- Connects a small motor to the worm below it. It must pass torque but no thrust, and the fitter joins the two halves blind.
- All heights are measured down from the motor's mounting face.
- Motor shaft: 2 mm diameter, ending at 5. A snap ring on it, 3.2 mm across, has its lower face at 0.3.
- Around the shaft: a 5 mm bore down to 1, then a 5.6 mm bore from 1.2 to 7.4.
- Worm: 3 mm diameter, topped by a tongue 1.2 mm wide from 5.6 to 7.6, with a tapered tip. The worm's bearing begins at 7.8.
- Torque: 7.7 mNm at 5,220 rpm, 20 mNm stalled, about 47 mNm when the belt jams.
- 200 a year, in a dry, lightly greased place.

Thrust must stay out of the motor, so the worm's tongue slides in an open slot. The slot is 1.4 mm wide for the 1.2 mm tongue and 2 mm deep, which leaves 0.5 mm of air above the tongue and below the coupling. A 45° lead-in at its mouth helps the blind joining.

The piece is turned from 303 stainless, 6.8 mm long and 5 mm across, which leaves 0.3 mm all round in the 5.6 mm bore. Its top 1.1 mm narrows to 3.4 mm to enter the motor's 5 mm bore and stop against the snap ring. That stop sets its height without a gauge.

A set screw would have little wall to hold in, so the 2.03 mm bore is bonded to the shaft. Over about 4.2 mm of length, the jam torque shears the bond at 47 / (π × 2² / 2 × 4.2) = 1.8 MPa.

The model, in build123d:

```python
"""Coupling. Origin on the axis at its slotted lower end, 7.1 below the motor's mounting face; Z up. Bonded to the motor's shaft; its slot drives the worm and passes no thrust. Both lead-ins together find the tongue within 35 degrees either way."""

from build123d import *

AXIS_Z = 24  # height of the worm's mesh in the product; cancels out of the coupling's length
EDGE = 0.3  # broken edges and lead-ins
BOX_H = 28
WORM_TOP = 11.4
DOG_L = 2
DOG_GAP = 0.5
DOG_LEAD_IN = 0.4
COUPLING_D, COUPLING_BORE, COUPLING_SLOT = 5, 2.03, 1.4
COUPLING_NOSE_D, COUPLING_NOSE_L = 3.4, 1.1  # stops on the motor's snap ring
FLANGE_T = 3
SNAP_T = 0.3
BOX_TOP = AXIS_Z + BOX_H / 2
MOTOR_Z = BOX_TOP + FLANGE_T
COUPLING_Z = AXIS_Z + WORM_TOP - DOG_L + DOG_GAP
COUPLING_L = MOTOR_Z - SNAP_T - COUPLING_Z


def turned(outside, inside=None):
    """A round piece about Z from its (diameter, z) outlines, both listed in the same direction."""
    inside = inside or [(0, outside[0][1]), (0, outside[-1][1])]
    with BuildPart() as piece:
        with BuildSketch(Plane.XZ):
            with BuildLine():
                Polyline([(d / 2, z) for d, z in [*outside, *reversed(inside)]], close=True)
            make_face()
        revolve(axis=Axis.Z)
    return piece.part


def barrel(d, z0, z1, edge=EDGE):
    """Outline of a diameter with both edges broken; a negative edge opens a bore's mouths."""
    return [(d - 2 * edge, z0), (d, z0 + abs(edge)), (d, z1 - abs(edge)), (d - 2 * edge, z1)]


def plain(d, z0, z1):
    return [(d, z0), (d, z1)]


COUPLING_OUTSIDE = [*barrel(COUPLING_D, 0, COUPLING_L - COUPLING_NOSE_L, 0.2), *plain(COUPLING_NOSE_D, COUPLING_L - COUPLING_NOSE_L, COUPLING_L)]

with BuildPart() as coupling:
    add(turned(COUPLING_OUTSIDE, [*plain(COUPLING_BORE, 0, COUPLING_L - EDGE), (COUPLING_BORE + 2 * EDGE, COUPLING_L)]))
    with BuildSketch(Plane.YZ):
        Rectangle(COUPLING_SLOT, DOG_L, align=(Align.CENTER, Align.MIN))
        Trapezoid(COUPLING_SLOT + 2 * DOG_LEAD_IN, DOG_LEAD_IN, 45, align=(Align.CENTER, Align.MIN))
    extrude(amount=COUPLING_D, both=True, mode=Mode.SUBTRACT)

result = coupling.part
```
